- Closes the open front end of an aluminium push rod on a care bed's actuator, so that drinks and fingers stay out of the greased bore.
- Datum: the rod's end face, on its axis.
- The rod is 24 mm outside and 18.5 mm inside. A groove in the bore, 19.4 mm across, runs from 3.0 to 4.85 mm in.
- A bronze sleeve crosses the bore from 7 mm in; don't touch it.
- In front there is room for 4 mm.
- It is pushed in by hand at the end of assembly and must stay in without glue. No working load.
- Indoors, 5 to 40 °C; 50,000 a year.

A part that springs into a groove and carries nothing can be cheap: polypropylene, injection moulded.

The head is 2 mm thick and as wide as the rod, with its front edge bevelled. Behind it a hollow skirt about 1 mm thick, parted into six fingers, fits the bore.

The bead is 19.3 mm across, so it must squeeze by 0.8 mm to pass the 18.5 mm bore. The bead's full width starts 3.15 mm in, just behind the groove's front edge, so its square shoulder locks there.

From the bead the skirt tapers to 17.7 mm, which centres it for the thumb. It ends 6 mm in, 1 mm short of the sleeve.

A closed skirt 1.5 mm thick would stand that squeeze, about 4% round the bead, but couldn't be pushed in by hand. It would be a ring of about 8 mm² in section. Squeezed into the bore, at some 20 MPa, it would press outward with 2π × 20 × 8 = 1000 N, and on the bead's 18° slope, at a friction of 0.25, that takes a push of about 600 N. A thumb gives about 100 N. So slots 5 mm wide, from the skirt's end to the head, part it into six fingers, and the hollow is 16.5 mm across at the head, which leaves them 1 mm thick there. The slots are that wide because broad fingers are curved, and so much stiffer. Each finger is about 4 mm wide, with a second moment of area of 0.35 mm⁴. At a modulus of 1000 MPa, bending it 0.4 mm at the bead, 3.4 mm from the head, takes 3 × 1000 × 0.35 × 0.4 / 3.4³ = 11 N. For all six, the push on the slope falls to about 40 N, and the fingers bend with a strain of about 6%, which polypropylene stands once. Between the fingers only the head keeps drinks out: it covers the rod's end face all round, and the bead lets it stand at most 0.15 mm off.

CAD program (CadQuery, mm):

```python
"""Rod plug."""

import cadquery as cq

ROD_D = 24
PLUG_T = 2
ROD_BORE = 18.5
PLUG_L = 6
BEAD_D = ROD_BORE + 0.8
GROOVE_X = 3
SLOT_W = 5  # leaves fingers narrow enough for a thumb's push


def spun(*steps):
    """Revolves (height, diameter) steps about the z axis."""
    points = [(0, steps[0][0]), *[(d / 2, z) for z, d in steps], (0, steps[-1][0])]
    return cq.Workplane("XZ").polyline(points).close().revolve(360, (0, 0), (0, 1))


plug = spun((-PLUG_T, ROD_D - 1), (0.5 - PLUG_T, ROD_D), (0, ROD_D + 0.1), (0, ROD_BORE), (GROOVE_X + 0.15, ROD_BORE - 0.1),
            (GROOVE_X + 0.15, BEAD_D), (GROOVE_X + 0.6, BEAD_D), (PLUG_L, ROD_BORE - 0.8))
plug = plug.cut(spun((0, ROD_BORE - 2), (PLUG_L, ROD_BORE - 1.8)))
for angle in (0, 60, 120):  # each cut makes two slots, up to the head
    slot = cq.Workplane("XY").box(BEAD_D + 1, SLOT_W, PLUG_L + 1, centered=(True, True, False))
    plug = plug.cut(slot.rotate((0, 0, 0), (0, 0, 1), angle))

result = plug
```
